The floor of a camper cabinet's loading bin spans 861 mm between two 15 mm dividers, and 380 mm from the front frame's inner face to the van's wall, which gives no support. Its underside is 235 above the van's floor, over an open locker whose mouth in the frame ends at 219. It carries a 25 kg crate that is dropped in from above and slid about, so the top must be smooth; 300 a year, joined by the owner with hand tools.

The crate's 245 N over 861 mm decides whether plain board will do. Taken as a beam on its ends alone, with the load spread evenly, 380 x 15 mm of birch plywood sags 5 x 245 x 861³ / (384 x 8,000 x 106,875) = 2.4 mm, at under 2 MPa. That is acceptable, so the shelf is one 380 x 861 mm board without ribs.

Two cams and two dowels at each end fix it to the dividers; the dowels take the shear. The cams are bored from below, which leaves the bin's floor smooth and lets them be turned through the locker.

Three more dowels in the front edge, 140, 430 and 720 along, rest that side in the frame. The rear edge stays free. It is the weak side, and its sag will grow with time under a steady load.

CAD program (CadQuery, mm):

```python
"""Bin shelf."""

import cadquery as cq

PLY = 15
DEPTH = 420  # of the cabinet at this shelf, back to the van's wall
FRONT_X = 25  # the front frame stands back to take the folded table
INNER_X = FRONT_X + PLY
END_DIVIDER_Y = 245
CUPBOARD_Y = 1145
CAM_D, CAM_DEPTH, CAM_EDGE = 15, 12, 24
BOLT_HOLE = 8
CAM_XS = (120, 290)
DOWEL_D, DOWEL_L, DOWEL_IN = 6, 30, 12
DOWEL_XS, BIN_DOWEL_YS = (75, 385), (400, 690, 980)
MOUNT = 9
DIVIDER_Y = CUPBOARD_Y - MOUNT - PLY

width = DEPTH - INNER_X
height = DIVIDER_Y - END_DIVIDER_Y - PLY

cam_xs = [x - INNER_X for x in CAM_XS]
dowel_xs = [x - INNER_X for x in DOWEL_XS]
dowel_ys = [y - END_DIVIDER_Y - PLY for y in BIN_DOWEL_YS]
dowel_depth = DOWEL_L - DOWEL_IN + 1

part = cq.Workplane("XY").box(width, height, PLY, centered=False)

# cams, from below
cams = (
    cq.Workplane("XY")
    .pushPoints([(x, y) for x in cam_xs for y in (CAM_EDGE, height - CAM_EDGE)])
    .circle(CAM_D / 2)
    .extrude(CAM_DEPTH)
)
part = part.cut(cams)

# bolts and dowels in both ends
for y, way in ((0, -1), (height, 1)):
    end = cq.Workplane("XZ", origin=(0, y, PLY / 2))
    bolts = end.pushPoints([(x, 0) for x in cam_xs]).circle(BOLT_HOLE / 2).extrude(way * (CAM_EDGE - 4))
    dowels = end.pushPoints([(x, 0) for x in dowel_xs]).circle(DOWEL_D / 2).extrude(way * dowel_depth)
    part = part.cut(bolts).cut(dowels)

# dowels into the front frame
front_dowels = (
    cq.Workplane("YZ", origin=(0, 0, PLY / 2))
    .pushPoints([(y, 0) for y in dowel_ys])
    .circle(DOWEL_D / 2)
    .extrude(dowel_depth)
)

result = part.cut(front_dowels)
```
